- Job: carry 5 A at 230 V from a British plug's line pin to the far cap of its fuse, and hold that cap.
- Datum: the module's axis on the flat back of the shutter tray; z runs toward the plug face.
- Line pin: 2 mm tail at x 6.8, y -11.1, to be riveted. The strip bears against a plastic boss at z 11.1.
- Line contact, on the fused side: its back lies at z 9.4 below the pin, covered by a 0.5 mm barrier. The rivet's head, 0.6 mm high, fits between barrier and strip. If the strap touched this contact, it would bypass the fuse.
- Fuse: axis along y at x -4.7, z 7.6. The far cap is 6.3 mm across, 5.5 mm long and centred on y 9.95. The fuse is pushed in from the plug face and pulled out again.
- The shell can clamp metal 0.6 mm thick against the tray.
- The neutral contact starts at y 4.65 beside the axis, and at x 1.4 beside the far cap; 3 mm of separation is wanted.
- Load: 100 N pull on the pin.
- Quantity: 200,000 a year.

One piece of 0.6 mm phosphor bronze does the wiring and the gripping, so no joint is needed between strap and clip. It is stamped and bent in a progressive die.

The clip's two jaws stand 5.35 mm apart for a 6.3 mm cap. They are narrowest about 0.9 mm above the fuse's axis, so they draw the fuse inward.

From the clip the strip runs along the tray, rises between the poles and crosses to the pin. It is 5 mm wide under the fuse and 3 mm from there to the pin, which leaves over 3 mm to the neutral contact, even when a flat plug pushes that contact's leaf closer. The spread clip stands only about 2.4 mm away, so the shell needs a wall there.

The eye is 5.4 mm square round a 2.1 mm hole. It spreads the pin's pull over the boss. The floor strip runs past the clip to y 14.65, where the shell can clamp its end.

CAD program (OpenSCAD, mm):

```openscad
// Pin strap. The unfused line in one piece: from the pin, between the poles and along the bay's floor, to the far fuse clip

$fn = 96;

UK_PITCH = 22.2;
UK_X = 6.8;
HEAD_H = 0.6;
TRAY_TOP = 11.9;
SEAT = 21.3;
STRIP = 0.6;
BEND_R = 1.2;
FLARE = 0.65;
HOLE_D = 2.1;
CLIP_JAW = [[99, BEND_R, 6.3], [-40, BEND_R, FLARE]];  // angle, radius, length
CLIP_ROOT = 2.5;
CLIP_W = 3.6;
STRAP_W = 3;
RISER_X = 1.2;
EYE_W = 5.4;
BARRIER_T = 0.5;
EYE_Z = SEAT + BARRIER_T + HEAD_H + STRIP;  // above the line contact's back come the barrier, the rivet's head and the strip
FUSE_L = 25.4;
FUSE_CAP = 5.5;
FUSE_X = -4.7;
BAY_L = 26.7;
BAY_WALL = 1.3;
CLIP_Y = (FUSE_L - FUSE_CAP) / 2;
UK_PIN = [UK_X, -UK_PITCH / 2];  // line

PIN_RISER = [
    [90, BEND_R, EYE_Z - TRAY_TOP - 2 * (BEND_R + STRIP)],
    [-90, BEND_R, UK_X + STRAP_W / 2 - RISER_X - 2 * BEND_R - STRIP]
];

half = STRAP_W / 2;
top = EYE_Z - TRAY_TOP;

// The stations of one bend and the straight after it
function bend(start, angle, radius, length, t) =
    let (
        r = sign(angle) * (radius + t / 2),
        n = ceil(abs(angle) * $fn / 360),
        arc = [
            for (i = [1:n])
                let (a = start[2] + angle * i / n)
                [start[0] + r * (sin(a) - sin(start[2])),
                 start[1] - r * (cos(a) - cos(start[2])),
                 a]
        ],
        end = arc[n - 1]
    )
    concat(arc, [[end[0] + length * cos(end[2]), end[1] + length * sin(end[2]), end[2]]]);

function fold(stations, bends, t, i = 0) =
    i == len(bends) ? stations :
    let (b = bends[i])
    fold(concat(stations, bend(stations[len(stations) - 1], b[0], b[1], b[2], t)), bends, t, i + 1);

// A leaf of strip that runs along x from 0 to its root, and folds up from there.
module leaf(root, bends, width, t = STRIP) {
    // stations on the strip's centreline: x, z, heading
    stations = fold([[0, t / 2, 0], [root, t / 2, 0]], bends, t);
    lower = [for (s = stations) [s[0] + t / 2 * sin(s[2]), s[1] - t / 2 * cos(s[2])]];
    upper = [for (s = stations) [s[0] - t / 2 * sin(s[2]), s[1] + t / 2 * cos(s[2])]];

    rotate([90, 0, 0])
        linear_extrude(width, center = true)
            polygon(concat(lower, [for (i = [len(upper) - 1:-1:0]) upper[i]]));
}

// Two leaves that face each other across x.
module fork(root, bends, width, t = STRIP) {
    for (a = [0, 180])
        rotate([0, 0, a])
            leaf(root, bends, width, t);
}

module arm() {
    translate([UK_X - half, -UK_PITCH / 2, top - STRIP])
        cube([STRAP_W, UK_PITCH / 2, STRIP]);
}

// the eye lies on the shell's boss, which takes a pull on the pin
module eye() {
    translate([UK_PIN[0], UK_PIN[1], top - STRIP])
        linear_extrude(STRIP)
            square(EYE_W, center = true);
}

module pin_hole() {
    translate([UK_PIN[0], UK_PIN[1], 0])
        cylinder(d = HOLE_D, h = top + STRIP);
}

module strap() {
    difference() {
        union() {
            translate([FUSE_X - CLIP_ROOT, -half, 0])
                cube([2 * CLIP_ROOT, half + BAY_L / 2 + BAY_WALL, STRIP]);

            translate([FUSE_X, 0, 0])
                leaf(RISER_X - FUSE_X, PIN_RISER, STRAP_W);

            // its jaws close over the cap's middle and draw it in
            translate([FUSE_X, CLIP_Y, 0])
                fork(CLIP_ROOT, CLIP_JAW, CLIP_W);

            arm();
            eye();
        }
        pin_hole();
    }
}

strap();
```
